Behind the wearer's heel a spring stores energy as the shin rolls forward and gives it back at push-off. Below, it hangs in an eye with a 6.5 mm hole and a 13 mm outside. Above, a 1.5 mm cord is tied to it. It should have close to 8 N/mm, pull in a straight line between those two points, and be no longer than 150 mm from end to end at rest.

From 16 mm above the eye's middle there is a space 28 mm across. It sees 200 N in each stride for a million strides, and 500 N now and then, after which it must return to its length. Nothing else limits its stretch. Keep it light, and expect sweat. Twenty a year.

An extension spring with a hook at each end fits the eye and the cord directly. Wire of 3.1 mm, wound 20.5 mm across with 21.5 coils, gives 7.9 N/mm and clears the space by nearly 4 mm all round.

Such springs break at their hooks. Hooks as large as the body would see about 1,780 MPa at 500 N. I wind them to a mean radius of 6.2 mm, twice the wire, which lowers this to 1,370 MPa, and to 548 MPa at 200 N. A smaller end coil leads from the body to each hook. The coils see 1.9 MPa of shear per newton, or 380 MPa in walking. At 500 N that is 950 MPa, half of the wire's strength of about 1,880 MPa, and handbooks allow only 45%, or 845 MPa, before coils take a set. Simply wound to length, it might not return to it. So the maker winds it a little short, for which the 0.5 mm between its coils leaves room, and pulls it three times to 500 N before it is painted: it takes its set there and comes out at the length below. For compression springs that have taken their set like this, handbooks allow 60%, or 1,128 MPa, and their wire is twisted in the same way. The paint dries in air, since an oven's heat would undo part of this.

Each hook turns 190°, so that a taut cord stays in it. It is 109.8 mm from hook to hook at rest. The wire former makes it from music wire without a special tool, and paint keeps sweat off. Set at 500 N and life are to be tested.

The part in FreeCAD (millimetres):

```python
"""Main spring, upright; z = 0 is the middle of the wire in the lower hook, 1.6 mm above the eye's middle."""

import math
import FreeCAD as App
import Part
from FreeCAD import Vector

SPRING_WIRE, SPRING_D, SPRING_COILS, SPRING_PITCH = 3.1, 20.5, 21.5, 3.6
SPRING_FREE, SPRING_FITTED = 109.8, 110  # between the middles of the hooks' wires: at rest, after the maker has pulled it to 500 N, and as drawn, with the cord just taut
HOOK_R, HOOK_COIL, HOOK_WRAP = 2 * SPRING_WIRE, 135, 190  # radius; degrees of the smaller end coil and of the hook
SPRING_R = (SPRING_D - SPRING_WIRE) / 2


def polar(r, angle):
    return (r * math.cos(math.radians(angle)), r * math.sin(math.radians(angle)))


def spring_half(length):
    """The middle of the wire, from halfway up the body to the upper hook's tip: coils, end coil, turn-up, leg and hook."""
    pitch = SPRING_PITCH + (length - SPRING_FREE) / SPRING_COILS
    small = pitch * HOOK_R / SPRING_R
    quarters = range(round(2 * SPRING_COILS))
    coils = []
    for k in quarters:
        coil = Part.makeHelix(pitch, pitch / 4, SPRING_R).Edges[0]
        coil.rotate(Vector(0, 0, 0), Vector(0, 0, 1), 90 * (k - len(quarters)))
        coil.translate(Vector(0, 0, SPRING_FITTED / 2 + k * pitch / 4))
        coils.append(coil)

    center = Vector(SPRING_R - HOOK_R, 0, SPRING_FITTED / 2 + len(quarters) * pitch / 4)
    end_coil = Part.makeHelix(small, small * HOOK_COIL / 360, HOOK_R).Edges[0]
    end_coil.translate(center)

    # the turn-up goes from the coil's slope to vertical
    at = center + Vector(*polar(HOOK_R, HOOK_COIL), small * HOOK_COIL / 360)
    level = Vector(*polar(1, HOOK_COIL + 90), 0)
    slope = math.degrees(math.atan2(small, 2 * math.pi * HOOK_R))
    turn_r = HOOK_R / (1 - math.sin(math.radians(slope)))

    def on_turn(angle):
        out, up = polar(turn_r, angle)
        out_0, up_0 = polar(turn_r, slope - 90)
        return at + level * (out - out_0) + Vector(0, 0, up - up_0)

    leg_start = on_turn(0)
    turn_up = Part.Arc(at, on_turn((slope - 90) / 2), leg_start).toShape()

    leg_end = Vector(leg_start.x, leg_start.y, (SPRING_FITTED + length) / 2 - HOOK_R)
    leg = Part.LineSegment(leg_start, leg_end).toShape()

    across, up = polar(HOOK_R, 180 - HOOK_WRAP)
    mid_across, mid_up = polar(HOOK_R, 180 - HOOK_WRAP / 2)
    hook = Part.Arc(
        leg_end,
        leg_end + Vector(HOOK_R + mid_across, 0, mid_up),
        leg_end + Vector(HOOK_R + across, 0, up),
    ).toShape()
    return [*coils, end_coil, turn_up, leg, hook]


def make_main_spring():
    upper = spring_half(SPRING_FITTED)
    lower = [edge.rotated(Vector(0, 0, SPRING_FITTED / 2), Vector(0, 1, 0), 180) for edge in upper]
    path = Part.Wire(lower[::-1] + upper)
    hook = upper[-1]
    tip, heading = hook.valueAt(hook.LastParameter), hook.tangentAt(hook.LastParameter)
    profile = Part.Wire(Part.Circle(tip, heading, SPRING_WIRE / 2).toShape())
    return path.makePipeShell([profile], True, False)


result = make_main_spring()
Part.show(result)
```
